A robot's 5.4 kg battery is pushed in from below and held from above by two of these, which also carry the electronics. Heights are from the hull's inner floor, x from the centreline, in mm.

- Battery: 170 wide, top at 99, with a foam pad squeezed to 2 on it. Ribs on its top leave 31 of width for each holder.
- Hull: M5 studs at x ±103.
- Electronics posts: M5 at x 65 and −35. In a 10 g bump they press with 20 N and 50 N.
- On one of the two, a battery connector is held by M5 studs at x 34 and 50.
- A valve actuator lies above 106.
- If the robot turns over, both together hold the battery's weight.
- Damp air; 300 a year, preferably all alike.

I bridge the battery with a folded strip, 30 wide and 2 thick, in 5052-H32. That alloy bends well and needs no coating in damp air. Laser and press brake make it without a tool.

Inside it is 171 wide and 101 high, so the battery has 0.5 mm a side and the pad its squeeze. The top ends at 103, clear of the actuator.

The bump decides the thickness. With 50 N at −35 and 20 N at 65 on a simple span of 171, the support nearer the 50 N takes 37.6 N, and the moment at the −35 post is 37.6 × 50.5 = 1,900 N mm. The section there, less its 5 mm hole, is 25 × 2² / 6 = 16.7 mm³. That gives 114 MPa, of about 190.

All four top holes are in every strap, for pressed-in studs, so one part serves both places. The feet have 6 mm holes over the M5 studs, to take up folding errors.

The part in build123d (millimetres):

```python
"""Battery strap.

It lies along y: x from the centreline is -y here, and the hull's inner floor is at z = 35."""

from math import acos, atan2, cos, pi, sin, tan
from build123d import *

Z = Vector(0, 0, 1)
SIDES = (1, -1)  # the two feet
CLEAR = {3: 3.4, 4: 4.5, 5: 5.5, 6: 6.6, 8: 9}
THIN = 2
BEND_R = 3
GASKET_GAP = 1
BELLY_Z = 33
FLOOR_Z = BELLY_Z + THIN
BATTERY_SIZE = (170, 270, 100)
PAD_T = 3
HATCH_TOP = BELLY_Z - GASKET_GAP
DOCK_STUD_X = (34, 50)
BATTERY_Z = HATCH_TOP + PAD_T - 1  # the pads under and over the pack are squeezed by 1
STRAP_W = 30
STRAP_STUD_X = 103
POST_X = (65, -35)
STRAP_IN, STRAP_UNDER = BATTERY_SIZE[0] / 2 + 0.5, BATTERY_Z + BATTERY_SIZE[2] + PAD_T - 1
STRAP_PATH = [(-115, FLOOR_Z), (-STRAP_IN, FLOOR_Z), (-STRAP_IN, STRAP_UNDER), (STRAP_IN, STRAP_UNDER), (STRAP_IN, FLOOR_Z), (115, FLOOR_Z)]


def on(origin, z=Z, x=None):
    """A place: its origin and the ways of its z and x."""
    return Location(Plane(origin=origin, z_dir=z, x_dir=x))


def outline(corners):
    """A face from corners (u, v) or (u, v, radius)."""
    ends = []
    for before, corner, after in zip([corners[-1], *corners], corners, [*corners[1:], corners[0]]):
        at, r = Vector(*corner[:2]), corner[2] if len(corner) > 2 else 0
        back, ahead = (Vector(*before[:2]) - at).normalized(), (Vector(*after[:2]) - at).normalized()
        half = acos(max(-1, back.dot(ahead))) / 2
        ends.append((at + back * r / tan(half), at + (back + ahead).normalized() * (r / sin(half) - r), at + ahead * r / tan(half)) if r else (at,))
    edges = []
    for here, there in zip(ends, [*ends[1:], ends[0]]):
        if len(here) == 3:
            edges.append(Edge.make_three_point_arc(*here))
        edges.append(Edge.make_line(here[-1], there[0]))
    face = Face(Wire(edges))
    return face if face.normal_at().Z > 0 else -face


def turns(path):
    """The angle of each bend of a folded strip, positive toward the metal's side."""
    ways = [atan2(b[1] - a[1], b[0] - a[0]) for a, b in zip(path, path[1:])]
    return [(b - a + pi) % (2 * pi) - pi for a, b in zip(ways, ways[1:])]


def strip_face(path, t, r, depth=0):
    """The corners, with their radii, of the face of a folded strip that lies depth (0 or t) to the left of its path."""
    ways = [atan2(b[1] - a[1], b[0] - a[0]) for a, b in zip(path, path[1:])]
    corners = []
    for (u, v), way, turn in zip(path, [ways[0], *ways], [0, *turns(path), 0]):
        reach, radius = depth / cos(turn / 2), (r + t - depth if turn > 0 else r + depth) if turn else 0
        corners.append((u - reach * sin(way + turn / 2), v + reach * cos(way + turn / 2), radius))
    return corners


def folded(path, t=THIN, r=BEND_R):
    """The section of a folded strip, in the YZ plane."""
    return Plane.YZ * outline(strip_face(path, t, r) + strip_face(path, t, r, t)[::-1])


def rod(d, at, along, length, mode=Mode.ADD):
    with Locations(on(at, along)):
        Cylinder(d / 2, length, align=(Align.CENTER, Align.CENTER, Align.MIN), mode=mode)


def bore(d, at, along, depth):
    rod(d, at, along, depth, Mode.SUBTRACT)


with BuildPart() as strap:
    extrude(folded(STRAP_PATH), STRAP_W / 2, both=True)
    for s in SIDES:
        bore(CLEAR[5] + 0.5, (0, s * STRAP_STUD_X, FLOOR_Z), Z, THIN)
    for x in POST_X + DOCK_STUD_X:
        bore(5, (0, -x, STRAP_UNDER), Z, THIN)

result = strap.part
```
